The rear end of our indoor carrier needs one part that holds a pivot bush, the charging contacts and the bumper rail. y is from the centreline, z from the floor.

- Ribs: inner faces at y ±114.5.
- Bush: 23 outside, flanged, at y 0, z 50, flange facing forward, radius up to 1.5 under it. Worst steady load 4.8 kN downward. It must line up with a second bush ahead.
- Bumper rail: z 25 to 53, touches the rear face only at y ±114.5.
- Charging block: on the rear face, two M5 at y ±56, z 82. Live cable lugs pass forward at y ±25, z 82, and reach 15 from their centres.
- Bumper lead: grommet for a 30 hole at y 86, z 57.

The battery's plug, above z 116, must stay within a hand's reach. One a vehicle, 300 a year.

A flat plate between the ribs can carry all three jobs, so this is laser-cut S235, 9.53 thick, 229 wide and from z 25 to 110. Its lower corners meet the bumper rail and are welded to it.

The live lugs need air round them, so each gets a 36 hole, which leaves at least 3 all round. These holes make the weak section. At y 25 the bush load gives 2400 × 89.5 = 215 N m across the plate. Counting only the 39 of steel below the hole, 215 000 / 2416 = 89 MPa.

The bush seat is chamfered 1.7 on the front face so that the flange sits flat. The program draws it finished, at 23; the laser cuts it to 22. It is bored and reamed in line with the forward bush's seat after the plate is welded to the ribs, but before the bumper rail goes on: the rail stands 5.5 behind the plate and covers the seat up to z 53, so no reamer gets in from the rear after that. The rail's welds at the plate's corners can still pull the seat out of line. Once they are cold, a straight bar that just fits the seats must slide through both from the front; if it binds, the plate is straightened before the bushes go in. Between seat and lug holes 11 of plate remains.

The two M5 threads for the charging block are tapped straight into the plate, and the 30 port for the lead sits out at y 86, where bending is low.

CAD program (CadQuery, mm):

```python
"""Tail plate."""

import cadquery as cq

T_RIB = 9.53
SIDES = (-1, 1)                      # left, right
GROUND = 25
BUMPER_LEAD = (86, 45, 6)
RIB_Y = 114.5
NOSE_TOP = 110
BUSH_D = 23
BUSH_ROOT = 1.5
BUSH_CHAMFER = BUSH_ROOT + 0.2       # in the plate's front face, so that the bush's flange seats
BEAM_Z = 50
TAIL_PORT_Z = 57                     # the rear bumper's lead passes forward through this port
DOCK_Z = 82
DOCK_SCREWS = (-56, 56)
CONTACT_Y = 25

WIDE_PORT = 30

wall = (
    cq.Workplane("YZ")
    .moveTo(0, (GROUND + NOSE_TOP) / 2)
    .rect(2 * RIB_Y, NOSE_TOP - GROUND)
    .extrude(T_RIB / 2, both=True)
)

wall = (
    wall.faces(">X").workplane(origin=(0, 0, 0))
    .pushPoints([(0, BEAM_Z)])
    .hole(BUSH_D)
    .faces("<X").edges("%CIRCLE")
    .chamfer(BUSH_CHAMFER)
)

wall = (
    wall.faces(">X").workplane(origin=(0, 0, 0))
    .pushPoints([(y, DOCK_Z) for y in DOCK_SCREWS])
    .hole(5)
    .pushPoints([(s * CONTACT_Y, DOCK_Z) for s in SIDES])
    .hole(36)
    .pushPoints([(BUMPER_LEAD[0], TAIL_PORT_Z)])
    .hole(WIDE_PORT)
)

result = wall
```
